An obstacle sensor looks forward from the nose of a small robot, and this part carries it above the flat aluminium body plate.

The sensor is a threaded barrel, M18 × 1 and 43 mm long, with two ring nuts, each 5 mm thick and 24 mm across flats. Datum: the point on the plate's top face straight below the barrel's rear end. The barrel runs forward from there, level with the plate, its axis 26 mm up. Hold it in its front half, so its cable end stays free.

A cable plug rises through the plate from 36.2 mm ahead of the datum, starting 9.5 mm right of the axis, and stands 10.5 mm above the plate. It is pulled off upward; keep clear of it. Under the barrel the plate is solid from 17 to 32 mm ahead of the datum, with openings before and behind. It can be drilled there, and its underside is open for screw heads.

People lean on the barrel: allow 50 N down on its rear end, repeatedly. Indoors, 500 a year.

Two ring nuts clamp a flat wall well, so an L of 2 mm sheet is enough: laser-cut, bent once and painted black. The alloy is 5052-H32, which takes an inside bend radius of one thickness.

The upright has an 18.5 mm hole at 26 mm height and a round top of 12 mm radius. Its front face is 34.1 mm ahead of the datum, 2.1 mm short of the plug. The front ring nut reaches over the plug's near end. Tightened with a flat down, it is 18.5 mm above the plate there, which leaves the plug 8 mm to rise; a standard header's pins let go after about 6 mm.

The foot runs back under the barrel, toward the load. Two 3.4 mm holes for M3 screws, 14.5 mm apart, lie 24.6 mm ahead of the datum and 3.8 mm clear of the bend.

The 50 N load bends the upright with 50 × 33.1 = 1,655 N·mm, or 103 MPa over a 24 × 2 mm section. Across the screw holes it is 50 × 24.6 / (17.2 × 4 / 6) = 107 MPa. The alloy bears about 115 MPa for very many loads, so little is in hand.

The model, in CadQuery:

```python
"""Bracket. The origin lies under the foot, between its screws."""

import cadquery as cq

M3_CLEAR = 3.4
BRACKET_PITCH = 14.5
BRACKET_T, BRACKET_W, BRACKET_REAR, BRACKET_FRONT, BRACKET_R, BEND_R = 2, 24, 7.5, 9.5, 2, 2
BARREL_Z, BARREL_CLEAR = 26, 18.5  # high enough to pull the cable plug under the ring nut

bend = BEND_R + BRACKET_T
bracket = (
    cq.Workplane("YZ")
    .moveTo(-BRACKET_REAR, 0)
    .lineTo(BRACKET_FRONT - bend, 0)
    .tangentArcPoint((BRACKET_FRONT, bend), relative=False)
    .lineTo(BRACKET_FRONT, BARREL_Z)
    .lineTo(BRACKET_FRONT - BRACKET_T, BARREL_Z)
    .lineTo(BRACKET_FRONT - BRACKET_T, bend)
    .tangentArcPoint((BRACKET_FRONT - bend, BRACKET_T), relative=False)
    .lineTo(-BRACKET_REAR, BRACKET_T)
    .close()
    .extrude(BRACKET_W / 2, both=True)
    .edges("|Z")
    .edges("<Y")
    .fillet(BRACKET_R)
)

barrel = cq.Workplane("XZ", origin=(0, BRACKET_FRONT, BARREL_Z))
bracket = bracket.union(barrel.circle(BRACKET_W / 2).extrude(BRACKET_T))
bracket = bracket.cut(barrel.circle(BARREL_CLEAR / 2).extrude(BRACKET_T))

screws = cq.Workplane("XY").rarray(BRACKET_PITCH, 1, 2, 1).circle(M3_CLEAR / 2).extrude(BRACKET_T)
result = bracket.cut(screws)
```
